- Cross member of a 70 kg underwater vehicle. Two of them tie the pressure hull to everything else; 10 a year.
- Datum: the hull's axis, x across, y up. All positions are on both sides.
- Hull: 236 mm tube, laid in from above. A clamping hoop is held by M6 at x 141, y 0.
- Shell: rests at y 0, M5 at x 219.
- Skid sides: inner faces at x 275, M6 at y −91 and −68.
- Rails: top faces at y −118, M6 from below at x 100.
- Fin pods: butt against the flat side, M5 at x 182, y −107 and −53.
- Cables: pass through a grommet in a 28 mm hole at x 116, y −82. A zinc anode on M6 at x 150, y −80.
- Load: on deck each beam carries 350 N, half at each skid side. Sea water.

The hull, skid, rails and shell all meet this piece on its edges, so I make it a flat plate with threads in its edges. It is milled from 6061-T6 and anodised, with the faces under the anodes and under the heads of the pods' screws masked: the film insulates, and the zinc protects only metal that it is in electrical contact with. At 12 mm thick, an M6 thread in the edge keeps 3 mm of metal on each side.

The top edge lies on the hull's axis, so the saddle is a half circle and the hull drops straight in. The lower edge steps with the neighbours: −118 at the rails, −100 at the skid, and down to −136 under the hull. That leaves 18 mm below the tube, the weakest section. With all the weight taken as hanging in the middle, 175 N × 275 mm = 48 N m on 12 x 18 mm gives 74 MPa. A hard landing may double that and still stay below the alloy's yield of about 275 MPa.

The cable holes keep 10 mm of metal to the saddle. The corners of the lower edge's steps are rounded to 7 mm.

The part in build123d (millimetres):

```python
"""Beam. Saddle for the hull; pods, rails, skid and shell are screwed to it. Its own y is up from the hull's axis."""

from build123d import *

PITCH = {3: 0.5, 4: 0.7, 5: 0.8, 6: 1.0, 8: 1.25, 10: 1.5, 16: 1.5, 20: 1.5, 22: 1.5}
CORE = {3: 2.5, 4: 3.3, 5: 4.2, 6: 5.0, 8: 6.8, 10: 8.5, 16: 14.5, 20: 18.5, 22: 20.5}
CLEAR = {3: 3.4, 4: 4.5, 5: 5.5, 6: 6.6, 10: 10.5}
SKID_X = 275
BEAM_T = 12
SKID_BOLT_ZS = (789, 812)
RAIL_X = 100
RAIL_T = 12
RAIL_Z = 750
RAIL_TOP = RAIL_Z + RAIL_T
HOOP_BOLT_X = 141
CABLE_WAY, CABLE_WAY_D = (116, -82), 28
ANODE_X = 150
ANODE_Z = 800
HULL_Z = 880
HULL_D = 236
SHELL_SCREW_X = 219
FIN_X, FIN_Z = 223, 790
POD_BOLTS = [(-17, -41), (37, -41)]
X, Y, Z = Vector(1, 0, 0), Vector(0, 1, 0), Vector(0, 0, 1)
CUT = Mode.SUBTRACT


def seat(origin, z=Z, x=None):
    """A place with its z, and if it matters its x, pointing the given ways."""
    return Location(Plane(origin, x_dir=x or (X if abs(Vector(z).X) < 1e-6 else Z.cross(z)), z_dir=z))


def pair_of(x, y=0.0, z=0.0):
    return [(-x, y, z), (x, y, z)]


def mirrored(half):
    return [*half, *((-p[0], *p[1:]) for p in reversed(half))]


def outline(points, radius=0.0):
    """A polygon with rounded corners."""
    if sum(a[0] * b[1] - a[1] * b[0] for a, b in zip(points, [*points[1:], points[0]])) < 0:
        points = points[::-1]
    with BuildSketch(mode=Mode.PRIVATE) as sketch:
        Polygon(*points, align=None)
        if radius:
            fillet(sketch.vertices(), radius)
    return sketch.sketch


def pad(sketch, start, end, plane=Plane.XY, mode=Mode.ADD):
    """Extrudes a sketch between two heights above a plane."""
    extrude(plane.offset(min(start, end)) * sketch, abs(end - start), dir=plane.z_dir, mode=mode)


def drill(points, out, d, depth, lead_in=0.0):
    """Holes into a face that looks toward out."""
    with Locations(*(seat(p, out) for p in points)):
        Cylinder(d / 2, depth, align=(Align.CENTER, Align.CENTER, Align.MAX), mode=CUT)
        if lead_in:
            Cone(d / 2, d / 2 + lead_in, lead_in, align=(Align.CENTER, Align.CENTER, Align.MAX), mode=CUT)


def tap(points, out, d, depth):
    """Blind threads, with the core hole two pitches deeper."""
    drill(points, out, CORE[d], depth + 2 * PITCH[d])
    drill(points, out, d, depth)


half = [(60, 744), (88, RAIL_TOP), (205, RAIL_TOP), (223, 780), (SKID_X, 780), (SKID_X, 856), (234, HULL_Z)]
with BuildPart() as part:
    pad(outline(mirrored([(x, z - HULL_Z) for x, z in half])), -BEAM_T / 2, BEAM_T / 2)
    fillet([e for e in part.edges().filter_by(Axis.Z) if abs(e.center().X) < 230], 7)
    drill([(0, 0, BEAM_T / 2)], Z, HULL_D, BEAM_T)
    drill([p for y, z in POD_BOLTS for p in pair_of(FIN_X + z, FIN_Z + y - HULL_Z, BEAM_T / 2)], Z, CLEAR[5], BEAM_T)
    drill(pair_of(*CABLE_WAY, BEAM_T / 2), Z, CABLE_WAY_D, BEAM_T)
    drill(pair_of(ANODE_X, ANODE_Z - HULL_Z, BEAM_T / 2), Z, 6, BEAM_T)
    for s in (-1, 1):
        tap([(s * SKID_X, z - HULL_Z, 0) for z in SKID_BOLT_ZS], X * s, 6, 16)
    tap(pair_of(HOOP_BOLT_X), Y, 6, 15)
    tap(pair_of(SHELL_SCREW_X), Y, 5, 12)
    tap(pair_of(RAIL_X, RAIL_TOP - HULL_Z), -Y, 6, 15)

result = part.part
```
